If a cistern's inlet sticks open, 0.2 L/s must run away through this tube and the hollow stem that it stands on, with the water rising no more than 19 mm above the rim. Measured from the shoulder by which a collar lifts the tube, the rim is at +93.5 mm. Fitters must be able to lower it by 50 mm in even steps. With the valve shut, the collar has a bore that widens by 0.5° a side from 35.2 mm at −40.5 mm to 35.9 mm at −3 mm, and above that a cup of 51.6 mm bore up to +11.5 mm. It rises 3 mm before it meets the shoulder. The stem has a bore of 24.2 mm at its top. Outside, it tapers by 0.5° a side from 30 mm at −40.5 mm to 29.4 mm at its end at −6.5 mm, and it carries a 2 mm O-ring centred at −25.5 mm on a 26.8 mm root. Two opposite slots in the stem take pins up to 5 mm wide and 3 mm high, with their tops at −12.5 mm, and lock by a 40° turn. The lifting force can reach 30 N. Output: 200,000 pieces a year.

At the rim the tube is a round weir. Its bore of 47.4 mm gives an edge of 149 mm, and 0.2 L/s needs about 8 mm of water over it, within the 19 mm allowed.

PP is light, stands lime and water, and can be cut on site: the wall between the ribs is about 1.3 mm at the rim. Fourteen ribs at 5.5 mm mark the cuts over 77 mm.

Below the shoulder the tube narrows to a socket, 35.3 mm across at the top and 34.6 mm at its foot, on which the collar slides with 0.3 mm of play. The socket's bore is 30.2 mm near its mouth and tapers by 0.5°. At the O-ring it leaves about 1.57 mm for the 2 mm cord, a 21% squeeze, and its flared mouth leads the ring in.

Two pins of 5 × 3 mm lock into the stem; 30 N gives them 1 MPa in shear. Split moulds form the ribs, and cores from both ends meet at the pins.

The model, in CadQuery:

```python
"""Overflow tube."""

from math import radians, tan
import cadquery as cq

WALL = 2
DRAFT, CORE_DRAFT = 1, 0.5  # degrees
FIT = 0.1
COLLAR_Z = 182.5
RIM_Z = 281
SOCKET_Z = 147
PIN_Z = 175
IDLE_LIFT = 3  # the collar rises so far before it meets the tube, so that only the seat carries the shut stem
TUBE_Z = COLLAR_Z + WALL + IDLE_LIFT
STEM_R = 15
COLLAR_H = 16.5
TUBE_R, RIB_ROOT_R, RIB_R, RIB_PITCH, RIBS = 25.5, 25, 26.5, 5.5, 14
TUBE_BORE_R = 23.7
SOCKET_R = 17.3
SLIDE = 0.3
PIN_R = 12.4
PIN_W = 5
PIN_H = 3


def lean(height, angle=DRAFT):
    """How far a drafted wall leans over this height."""
    return height * tan(radians(angle))


def outline(*points):
    """A closed sketch through the points; a third number is that corner's radius."""
    corners = [point[:2] for point in points]
    sketch = cq.Sketch().polygon(corners + corners[:1])
    for u, v, radius in [point for point in points if len(point) == 3]:
        sketch = sketch.reset().vertices(cq.selectors.NearestToPointSelector((u, v, 0))).fillet(radius)
    return sketch.reset()


def turned(*points):
    """Revolves an outline of (radius, height) about Z."""
    return cq.Workplane("XZ").placeSketch(outline(*points)).revolve(360, (0, 0, 0), (0, 1, 0))


def taper(z):
    """Stem top, tube socket and collar bore are drafted alike: by so much at height z above the valve's lower end,
    which is TUBE_Z below the shoulder."""
    return lean(z - SOCKET_Z, CORE_DRAFT)


top, end, seat, pin = RIM_Z - TUBE_Z, SOCKET_Z - TUBE_Z, COLLAR_Z + COLLAR_H - TUBE_Z, PIN_Z - TUBE_Z
first, rib = top - RIBS * RIB_PITCH, ((RIB_R, 0.3), (RIB_R, 0.9), (RIB_ROOT_R, RIB_PITCH))
mouth, throat = STEM_R + FIT, STEM_R + FIT - taper(PIN_Z)

# The collar lifts it by a shoulder; under that, its socket goes over the stem and leads the O-ring in
tube = turned(
    (TUBE_BORE_R, top), (TUBE_BORE_R - lean(top, CORE_DRAFT), WALL, 1),
    (throat + lean(-pin), WALL, 2), (throat, pin),
    (mouth - lean(WALL, CORE_DRAFT), end + WALL), (mouth + 0.7, end), (SOCKET_R - 0.4, end), (SOCKET_R, end + 1),
    (SOCKET_R + taper(TUBE_Z), 0, 0.8), (TUBE_R - SLIDE, lean(TUBE_R - SOCKET_R, 2), 1), (TUBE_R, seat),
    (RIB_ROOT_R, first, 0.5), *[(r, first + k * RIB_PITCH + z) for k in range(RIBS) for r, z in rib],
)

# Two bayonet pins
pins = (
    cq.Workplane("XY", origin=(0, 0, pin))
    .pushPoints([(0, side * (PIN_R + WALL)) for side in (1, -1)])
    .rect(PIN_W, 2 * WALL)
    .extrude(-PIN_H, taper=CORE_DRAFT)
)

result = tube.union(pins)
```
